This is the hand switch of an angle grinder: it must slide forward before it can be squeezed. Measure from its pivot at rest. The housing opening is 19.6 mm wide, from 10.7 mm in front to 86.2 mm behind. Its side walls have 4.3 mm slots, 3.3 mm deep, that let the pivot slide 4.5 mm forward. Behind the opening, the wall's inner face is 1.4 to 1.7 mm inward. A switch button 86 mm behind and 4 mm inward needs 2 to 3.2 mm of press. A fixed rib starts 91.2 mm behind, 4.2 mm inward; from there its front slopes to 89.2 mm behind at 7.7 mm inward, so that the switch rides out again when it is let go. Two springs of 5.2 mm outside and 4 mm inside diameter push it: one backward from the front, 0.5 mm inward, and one outward at 74 mm behind. Live parts are near. 20,000 a year.

The tail does the locking. It ends 94 mm behind the pivot, overlapping the rib by 2.8 mm, so a squeeze at rest is blocked. After the 4.5 mm slide it is 1.7 mm clear. A turn of 2° then moves the button's contact by about 90.5 × tan 2° = 3.2 mm, enough to make the switch. The tail's rounded corner still clears the rib's slope by about 0.4 mm.

The same tail tucks under the housing wall, which stops the springs from pushing the paddle out. A hook at the front gives the finger something to push forward.

Flame-retardant glass-filled nylon suits a part beside live terminals. The paddle is 19 mm wide with 4 mm pivot stubs moulded on. A slide hollows it from the inside to keep side walls near 2 mm, and forms the lift spring's peg. The other spring sits on a peg at the front.

The part in FreeCAD (millimetres):

```python
"""Paddle. The pivot at rest is at (26, 69, 0); x points outward and y backward."""

import math

import FreeCAD as App
import Part
from FreeCAD import Vector

RIB_DRAFT = 0.6
SKIN = 1.5
WALL = 2.1
PADDLE_W = 19
PADDLE_FRONT = 63
PADDLE_BACK = 155
STUB_AT, STUB_D, TAIL_X, TAIL_END, LOCK_OFF_X = (26, 69), 4, 22, 163, 25.5
LIFT_U = 143
LIFT_TOP = 31


def tapered_outline(points, r, height, taper):
    """Solid on a counterclockwise outline with corners of radius r, narrowing from z = 0 to height."""
    points = [Vector(x, y, 0) for x, y in points]
    inset = abs(height) * math.tan(math.radians(taper))
    up = Vector(0, 0, height)
    slants = []
    faces = []
    for i, corner in enumerate(points):
        a = (corner - points[i - 1]).normalize()
        b = (points[(i + 1) % len(points)] - corner).normalize()
        turn = math.atan2(a.cross(b).z, a.dot(b))
        convex = math.copysign(1, turn)
        inward_a = Vector(-a.y, a.x, 0)
        inward_b = Vector(-b.y, b.x, 0)
        setback = r * math.tan(abs(turn) / 2)
        start = corner - a * setback
        end = corner + b * setback
        slants.append((start, start + inward_a * inset + up))
        slants.append((end, end + inward_b * inset + up))
        centre = start + inward_a * (r * convex)
        slant = Part.makeLine(*slants[-2])
        faces.append(slant.revolve(centre, Vector(0, 0, convex), math.degrees(abs(turn))))
    for i in range(0, len(slants), 2):
        (p0, p1), (q0, q1) = slants[i - 1], slants[i]
        faces.append(Part.Face(Part.makePolygon([p0, q0, q1, p1, p0])))
    caps = []
    for z in (0, height):
        rim = [e for f in faces for e in f.Edges if all(abs(v.Z - z) < 1e-5 for v in e.Vertexes)]
        caps.append(Part.Face(Part.Wire(Part.sortEdges(rim)[0])))
    shell = Part.makeShell(faces + caps)
    shell.sewShape()
    return Part.makeSolid(shell)


def tapered_pin(d, length, taper, base, direction):
    tip_r = d / 2 - length * math.tan(math.radians(taper))
    return Part.makeCone(d / 2, tip_r, length, base, direction)


def plinth_x(u):
    """The outer face that the paddle stands out of."""
    return 32 - (u - 60) * 0.04


def paddle_channel():
    u, v = (PADDLE_BACK - PADDLE_FRONT - 5) / 2, (PADDLE_W - 4) / 2
    channel = tapered_outline([(-u, -v), (u, -v), (u, v), (-u, v)], 1, 16, 1)
    # x, y, z of the outline become y, z, x
    channel.Placement = App.Placement(
        Vector(20, (PADDLE_FRONT + PADDLE_BACK) / 2, 0), App.Rotation(Vector(1, 1, 1), 120)
    )
    points = [(15, 60), (35.5, 60), (34.7, 86), (32.2, 122), (LIFT_TOP, LIFT_U - 4), (LIFT_TOP, LIFT_U + 4),
              (30.6, 150), (27.5, 154), (15, 154)]
    wire = Part.makePolygon([Vector(x, y, -10) for x, y in [*points, points[0]]])
    profile = Part.Face(wire).extrude(Vector(0, 0, 20))
    # the lift spring's peg
    peg = tapered_pin(3.6, 2.5, 8, Vector(LIFT_TOP, LIFT_U, 0), Vector(-1, 0, 0))
    return channel.common(profile).cut(peg)


def stop(u):
    return plinth_x(u) - SKIN - WALL - 0.17


side = [(23, PADDLE_FRONT), (33, PADDLE_FRONT), (41.5, 65.6), (49, 70.5), (53, 79.5), (51.5, 82.5), (41, 81), (37, 86), (34.5, 122), (35.6, 127), (33, 151), (29, PADDLE_BACK),
        (stop(PADDLE_BACK), PADDLE_BACK), (stop(TAIL_END), TAIL_END), (TAIL_X, TAIL_END), (TAIL_X, 147), (27, 138), (27, 78), (23, 73)]
pocket = tapered_outline(
    [(38, 66.8), (41, 67.8), (47.4, 72), (50.8, 80.2), (41, 78.7), (38, 80)], 1, 1.2 - PADDLE_W / 2, 1
).translated(Vector(0, 0, PADDLE_W / 2))
stub = tapered_pin(STUB_D, 3.3, RIB_DRAFT, Vector(*STUB_AT, PADDLE_W / 2), Vector(0, 0, 1))
lock_off = tapered_pin(3.5, 6, 3, Vector(LOCK_OFF_X, PADDLE_FRONT + 1, 0), Vector(0, -1, 0))

half = tapered_outline(side, 0.8, PADDLE_W / 2, 1).cut(pocket).fuse(stub)
paddle = half.fuse(half.mirror(Vector(0, 0, 0), Vector(0, 0, 1)))
paddle = paddle.cut(paddle_channel()).fuse(lock_off)

result = paddle
Part.show(result)
```
